A machine's hood draws cooling air through an opening in its roof, and a raised cap keeps rain and rubble out. You design the cap's top. Its sides will be cut to your profile. Lengths run rearward from the front faces of two lugs on the hood, heights from the hood's top.

- The roof opening runs from 167 to 742, and is 280 wide.
- At least 80 mm of height for air and cables above the roof.
- The two lugs have M6 threads, 125 either side of the middle, 11 up.
- The cap's sides are 3 mm sheet, 350 apart inside.
- Beacon at 797, on three M6 screws on a 72 mm circle, with a cable through the middle.
- Radio aerial at 387, with an M12 stud.
- A separate tail piece closes the rear from 897.
- Outdoors, small rubble falls on it. 20 a year.

Rain, rubble and three fixings can all be handled by one folded strip. It is 3 mm S235, 350 mm wide to fit between the sides, laser-cut flat with its holes and then bent.

The top lies 93 mm above the hood, so 90 mm stays free beneath it for air and cables. It runs back to 897, past the whole roof opening and the beacon. At the front it slopes down at about 30 degrees, which lets rubble slide off, and ends in an upright lip 25 mm high. The lip lies flat against the two lugs and has two 6.6 mm holes for their screws.

The beacon gets three 6.6 mm holes round a 14 mm one for its cable, and the aerial gets a single 12.3 mm hole. Both sit on the level part. The sides are welded along the strip's edges and stiffen it, so it needs no ribs. It is painted after welding.

CAD program (CadQuery, mm):

```python
"""Cap top. x runs rearward and is 623 at the lugs' front faces; z is 1407 at the hood's top."""

import math
import cadquery as cq

CLEAR = {3: 3.4, 5: 5.5, 6: 6.6, 8: 9, 10: 11, 12: 13.5, 16: 17.5}
SHEET_T = 3
HOOD_TOP = 1407
CAP_HALF = 178
CAP_TOP = 1500
CAP_PATH = ((1520, CAP_TOP), (740, CAP_TOP), (620, 1432), (620, HOOD_TOP))
LIP_SCREWS = [(y, HOOD_TOP + 11) for y in (-125, 125)]
BEACON_AT = (1420, 0)
AERIAL_AT = (1010, 0)


def turned(point, angle):
    """A point turned about the origin."""
    c, s = math.cos(math.radians(angle)), math.sin(math.radians(angle))
    return point[0] * c - point[1] * s, point[0] * s + point[1] * c


def heading(a, b):
    return math.degrees(math.atan2(b[1] - a[1], b[0] - a[0]))


def ring_of(radius, count, start=0):
    return [turned((radius, 0), start + 360 * k / count) for k in range(count)]


def inner_side(thickness, *path):
    """The far side of a folded strip whose metal lies left of the path, with sharp corners."""
    far = []
    for k, point in enumerate(path):
        before = heading(*path[max(k - 1, 0):][:2])
        after = heading(*path[min(k, len(path) - 2):][:2])
        turn = (after - before + 180) % 360 - 180
        x, y = turned((0, thickness / math.cos(math.radians(turn / 2))), before + turn / 2)
        far.append((point[0] + x, point[1] + y))
    return far


def bend_edges(path):
    """Selects the edges across the strip at the path's two bends."""
    (x1, z1), (x2, z2) = path[1:3]
    return cq.selectors.NearestToPointSelector((x1, 0, z1)) + cq.selectors.NearestToPointSelector((x2, 0, z2))


def shifted(at, *points):
    return [(at[0] + x, at[1] + y) for x, y in points]


CAP_IN = CAP_HALF - SHEET_T
BEACON_SCREWS = ring_of(36, 3)
CAP_INSIDE = inner_side(SHEET_T, *CAP_PATH)

# folded sheet, with an inside bend radius of SHEET_T
top = (
    cq.Workplane("XZ")
    .polyline([*CAP_PATH, *CAP_INSIDE[::-1]])
    .close()
    .extrude(CAP_IN, both=True)
    .edges(bend_edges(CAP_PATH))
    .fillet(2 * SHEET_T)
    .edges(bend_edges(CAP_INSIDE))
    .fillet(SHEET_T)
)

# beacon and aerial holes
top = (
    top.faces(">Z")
    .workplane(origin=(0, 0, CAP_TOP))
    .pushPoints(shifted(BEACON_AT, *BEACON_SCREWS))
    .hole(CLEAR[6])
    .pushPoints([BEACON_AT])
    .hole(14)
    .pushPoints([AERIAL_AT])
    .hole(12.3)
)

# screw holes in the front lip
top = top.cut(
    cq.Workplane("YZ", origin=(CAP_PATH[-1][0], 0, 0))
    .pushPoints(LIP_SCREWS)
    .circle(CLEAR[6] / 2)
    .extrude(SHEET_T)
)

result = top
```
